A fixed contact and a busbar of the same phase must be joined inside a 12 kV busbar compartment. With y measured back from the panel's front and z up from the floor:

- The contact ends in a flat copper face at y 877 with an M16 thread at z 1,365. Its epoxy hood reaches 72 mm from the axis and has an upright slot 80 mm wide. The bolt is tightened from behind.
- The busbar's front face is at y 1,117, 80 mm high, centred on z 1,480, with an M16 bolt. In three of the four panels the same bolt also clamps the end of the previous panel's busbar, equally high, in front of the part; its rear face is at y 1,107.
- Busbars of the other phases hang above z 1,700; keep 120 mm of air to them.
- It carries 1,250 A, and 25 kA for 4 s. A 63 kA peak pushes it sideways, along x, with up to 3.3 kN/m.

Four go into each lineup, 800 a year.

Contact and busbar are only 115 mm apart in height. The bar rises through the slot of the hood, turns back at z 1,550 and comes down onto the busbar's face. The far leg ends at z 1,440, 75 mm above the contact's bolt, so a socket reaches that bolt from behind. The level run's top is at z 1,555, which leaves 145 mm to the other phases.

The section is 60 × 10 mm copper: 2.1 A/mm² in service and about 45 K of heating in a fault. Its width lies along x, against the fault's push.

Two square bends with 20 mm radius on the centre line are made in flat bar, after 17 mm holes are pierced for the M16 bolts. Both laps stay bare and tinned, the far one on both faces, as busbars are clamped to its front and back; an epoxy coat insulates the rest.

The model, in CadQuery:

```python
"""Branch C."""

import cadquery as cq

UPPER_ROW = 1365
STROKE, ENGAGE = 200, 20
TULIP_Y, TULIP_LENGTH = 530, 80
CONTACT_LENGTH = 72
BOX_FLOOR_Y = TULIP_Y + TULIP_LENGTH + STROKE - ENGAGE + CONTACT_LENGTH
BOX_END = 15
BAR_Y = BOX_FLOOR_Y + BOX_END
BAR_T = 10
BRANCH_W = 60
BAR_EDGE, BAR_BEND = 2, 20  # radius of the edges, and of the bends on the centre line
MAINS = [(BAR_Y + BAR_T, 1740), (1117, 1740), (1117, 1480)]  # front face and middle of each main bar

y, z = MAINS[2]
near, far, low = BAR_Y + BAR_T / 2, y - BAR_T / 2, UPPER_ROW - 25
top = 1550

centre = (
    cq.Workplane("YZ")
    .moveTo(near, low)
    .lineTo(near, top - BAR_BEND)
    .tangentArcPoint((near + BAR_BEND, top), relative=False)
    .lineTo(far - BAR_BEND, top)
    .tangentArcPoint((far, top - BAR_BEND), relative=False)
    .lineTo(far, z - 40)
    .wire()
)
section = cq.Sketch().rect(BRANCH_W, BAR_T).vertices().fillet(BAR_EDGE)
part = cq.Workplane("XY", origin=(0, near, low)).placeSketch(section).sweep(centre)

# one M16 to a lap
for front, row in ((BAR_Y + BAR_T, UPPER_ROW), (y, z)):
    part = part.cut(cq.Workplane("XZ", origin=(0, front, row)).circle(17 / 2).extrude(BAR_T))

result = part
```
